- Leads the wires of a load port's moving stage up past its lead screw and through a fixed plate, so that they touch neither.
- Datum: the centre of an 8 mm hole in the stage's 4 mm sheet bracket, at its upper face. The part stands upright there.
- The screw is 8 mm thick. Its level axis passes 12.5 mm to one side of the datum and 27 mm above it.
- The fixed plate lies 53 to 65 mm above the datum. Its slot is 42 mm wide, centred over the screw.
- The underside of the stage's saddle is 81 mm above the datum.
- Inside run ten cores of 1 mm each in a braid, about 4 mm across together.
- Bracket, saddle and wires travel 70 mm along the screw as one, so the part carries only the wires.
- Clean room, 15 to 30 °C. 300 a year.

The wires need a smooth, stiff sleeve in a narrow lane, and a piece of tube is that already. I take 6061-T6 aluminium tube, 10 mm outside and 6 mm inside, sawn, turned at the ends and anodised.

- **Outside, 10 mm:** it leaves 3.5 mm to the screw and 3.5 mm to the edge of the slot.
- **Bore, 6 mm:** the 4 mm bundle slides through with room to spare.
- **Height, 70 mm:** the mouth stands 5 mm above the fixed plate, so the wires never meet the slot's edge. It ends 11 mm below the saddle.
- **Foot:** a turned spigot of 8.04 mm presses into the 8 mm hole and needs no screw. It is 4 mm long, as thick as the bracket, and the 1 mm shoulder above it sets the height.
- **Ends:** 0.3 mm chamfers keep the mouths from cutting the braid and lead the spigot into its hole.

The model, in OpenSCAD:

```openscad
// Cable conduit.

$fn = 96;

PANEL_T = 4;
CONDUIT_D = 10;
CONDUIT_L = 70;
CONDUIT_BORE = 6;
CONDUIT_SPIGOT = 8;
CHAMFER = 0.3;

module conduit() {
    bore_r = CONDUIT_BORE / 2;
    body_r = CONDUIT_D / 2;
    spigot_r = (CONDUIT_SPIGOT + 0.04) / 2;

    rotate_extrude()
        polygon([
            // spigot end
            [bore_r, -PANEL_T + CHAMFER],
            [bore_r + CHAMFER, -PANEL_T],
            [spigot_r - CHAMFER, -PANEL_T],
            [spigot_r, -PANEL_T + CHAMFER],
            // shoulder
            [spigot_r, 0],
            [body_r, 0],
            // far end
            [body_r, CONDUIT_L - CHAMFER],
            [body_r - CHAMFER, CONDUIT_L],
            [bore_r + CHAMFER, CONDUIT_L],
            [bore_r, CONDUIT_L - CHAMFER]
        ]);
}

conduit();
```
